The battery of a quadcopter rides on this deck. The pack is 152 x 48 mm, lies from x = -77 to x = 75 about the aircraft's centre (x forward), and presses down with up to 62 N, spread by a pad 136 mm long. Two straps, 20 mm wide and 1.2 mm thick, go round pack and deck. Eight M3-threaded posts, 6 mm across, support it from below: four on a 55 mm square about the centre, two at x = 78 and two at x = -88, each 14 mm off the centreline. At the tail a pair of 4.4 mm supply leads, tied side by side at x = -83.5, must come up through the deck, with their plug already soldered on. A receiver of 18 x 11 mm is taped underneath. Make 15,000 a year.

The longest span is 60.5 mm, from the middle posts to the rear ones. With 62 N over 136 mm, the moment is 0.456 x 60.5²/8 = 209 N mm. At the rear window and strap slots 25 mm of width remains, so a 2 mm sheet has 16.7 mm³ and sees 12.5 MPa. That suits 6061-T6, stamped and tumbled.

The body is 56 mm wide, with ears out to 69 mm round the middle posts. Four windows of 26 and 30 mm square save mass under the pack, and the rails beside them leave room for the receiver.

Each strap has two slots, 23 x 2.5 mm, centred 24.25 mm from the centreline, so it drops straight down the pack's sides. The tail has a notch 16 mm wide and 19 mm deep. It is open to the rear, so the deck goes on after the plug has been soldered.

The part in CadQuery (millimetres):

```python
"""Top deck."""

import cadquery as cq

TOP_T = 2
M3_CLEAR = 3.2
POST_PITCH = 55
FRONT_POST_X, REAR_POST_X, END_POST_Y, EAR = 78, -88, 14, 5
NOSE_X, TAIL_X = FRONT_POST_X + EAR, REAR_POST_X - EAR
TOP_HALF = 28
TOP_EAR = 34.5
TOP_WINDOWS = [(-56, 26, 26), (-19, 30, 30), (19, 30, 30), (54, 26, 26)]  # under the battery
NOTCH_X, NOTCH_HALF = -74, 8  # way out for the supply lead
MID_POSTS = [(a * POST_PITCH / 2, b * POST_PITCH / 2) for a in (1, -1) for b in (1, -1)]
END_POSTS = [(x, b * END_POST_Y) for x in (FRONT_POST_X, REAR_POST_X) for b in (1, -1)]
STRAP_X = {"front": 53, "rear": -55}
STRAP_W = 20
STRAP_SLOT = 2.5
SLOT_Y = 24.25


def outline(corners, thickness):
    """A flat shape through corners (x, y, radius), anticlockwise."""
    shape = cq.Workplane("XY").polyline([(x, y) for x, y, _ in corners]).close().extrude(thickness)
    for x, y, radius in corners:
        if radius:
            corner = cq.selectors.NearestToPointSelector((x, y, thickness / 2))
            shape = shape.edges("|Z").edges(corner).fillet(radius)
    return shape


def both_sides(half):
    """The corners of the left half, nose to tail, and their mirror image."""
    return half + [(x, -y, radius) for x, y, radius in reversed(half)]


ears = [(x + step, y, 4) for x in (POST_PITCH / 2, -POST_PITCH / 2) for step, y in ((9.5, TOP_HALF), (3.5, TOP_EAR), (-3.5, TOP_EAR), (-9.5, TOP_HALF))]
half = [(NOSE_X - 6, 6, 4), (NOSE_X, 10, 4), (NOSE_X, END_POST_Y + 3, 4), (NOSE_X - 13, TOP_HALF, 8), *ears,
        (TAIL_X + 13, TOP_HALF, 6), (TAIL_X, END_POST_Y + 3, 4), (TAIL_X, NOTCH_HALF, 2), (NOTCH_X, NOTCH_HALF, 4)]
deck = outline(both_sides(half), TOP_T)

for x, length, width in TOP_WINDOWS:
    window = cq.Workplane("XY").center(x, 0).rect(length, width).extrude(TOP_T).edges("|Z").fillet(5)
    deck = deck.cut(window)

slots = (
    cq.Workplane("XY")
    .pushPoints([(x, side * SLOT_Y) for x in STRAP_X.values() for side in (1, -1)])
    .slot2D(STRAP_W + STRAP_SLOT + 0.5, STRAP_SLOT)
    .extrude(TOP_T)
)
holes = cq.Workplane("XY").pushPoints(MID_POSTS + END_POSTS).circle(M3_CLEAR / 2).extrude(TOP_T)

result = deck.cut(slots).cut(holes)
```
